- Sets how fast trapped air escapes at the end of a cylinder's stroke. A user turns it with a screwdriver.
- It sits in a stepped bore in an aluminium cap. Depths run from the inner face of a retaining ring with a 5 mm opening.
- Bore: 6.6 mm to a depth of 7.8; M5 thread to 14.8; 4.2 mm to 18.8; a cone narrowing to 2.5 mm at 19.1; then the 2.5 mm air passage, which is to be throttled from shut to well open.
- Air enters from the side at a depth of 16.8 mm.
- Seal: a 4 x 1.5 mm O-ring, in the 6.6 mm part.
- Supply pressure is 6 bar. The ring must stop the needle from being screwed out.
- 3,000 a year, two in each cylinder.

This is a small round part with a fine point, so I turn it from free-cutting brass, which also runs well in an aluminium thread.

The head is 6.5 mm across, wider than the ring's 5 mm opening, so it can't leave. A slot 1 mm wide and 1.2 mm deep is reached through that opening. The O-ring groove is 4.2 mm across; in the 6.6 mm bore it leaves 1.2 mm for the 1.5 mm cord, a squeeze of a fifth.

Below a relief comes the M5 thread, then a 3 mm stem with room for air round it in the 4.2 mm bore. The last 3 mm taper from 3 to 1.2 mm. The needle is 19.5 mm long. With its head 1.3 mm under the ring, the cone leaves a gap of about 0.14 mm at the passage. Half a turn or so inward shuts it, and backing out to the ring opens it wide.

CAD program (build123d, mm):

```python
"""Cushion needle. From the top of its head downward."""

from build123d import *

PIN_EDGE = 0.5
VALVE_THREAD = 5
NEEDLE_HEAD = (6.5, 5.4)
NEEDLE_GROOVE = (4.2, -4.4, -2.2)
NEEDLE_SLOT = (1, 1.2)
NEEDLE_RELIEF, NEEDLE_THREAD_END, NEEDLE_STEM, NEEDLE_TIP = (3.8, 1.8), -12.5, (3, -16.5), (1.2, -19.5)
DOWN = (Align.CENTER, Align.CENTER, Align.MAX)


def revolved(*profile):
    """A solid of revolution about z, from (radius, z) corners."""
    with BuildPart(mode=Mode.PRIVATE) as part:
        with BuildSketch(Plane.XZ):
            Polygon(*profile, align=None)
        revolve(axis=Axis.Z)
    return part.part


def groove(d, z0, z1, other):
    """A ring-shaped room between diameters d and other."""
    return revolved((d / 2, z0), (d / 2, z1), (other / 2, z1), (other / 2, z0))


(head, head_l), (neck, neck_l), (stem, stem_end), (tip, tip_end) = NEEDLE_HEAD, NEEDLE_RELIEF, NEEDLE_STEM, NEEDLE_TIP
r = VALVE_THREAD / 2
with BuildPart() as needle:
    add(revolved((0, 0), (head / 2, 0), (head / 2, -head_l), (neck / 2, -head_l), (neck / 2, -head_l - neck_l), (r, -head_l - neck_l), (r, NEEDLE_THREAD_END + PIN_EDGE), (r - PIN_EDGE, NEEDLE_THREAD_END),
                 (stem / 2, NEEDLE_THREAD_END), (stem / 2, stem_end), (tip / 2, tip_end), (0, tip_end)))
    add(groove(*NEEDLE_GROOVE, head + 1), mode=Mode.SUBTRACT)
    Box(2 * head, *NEEDLE_SLOT, align=DOWN, mode=Mode.SUBTRACT)

result = needle.part
```
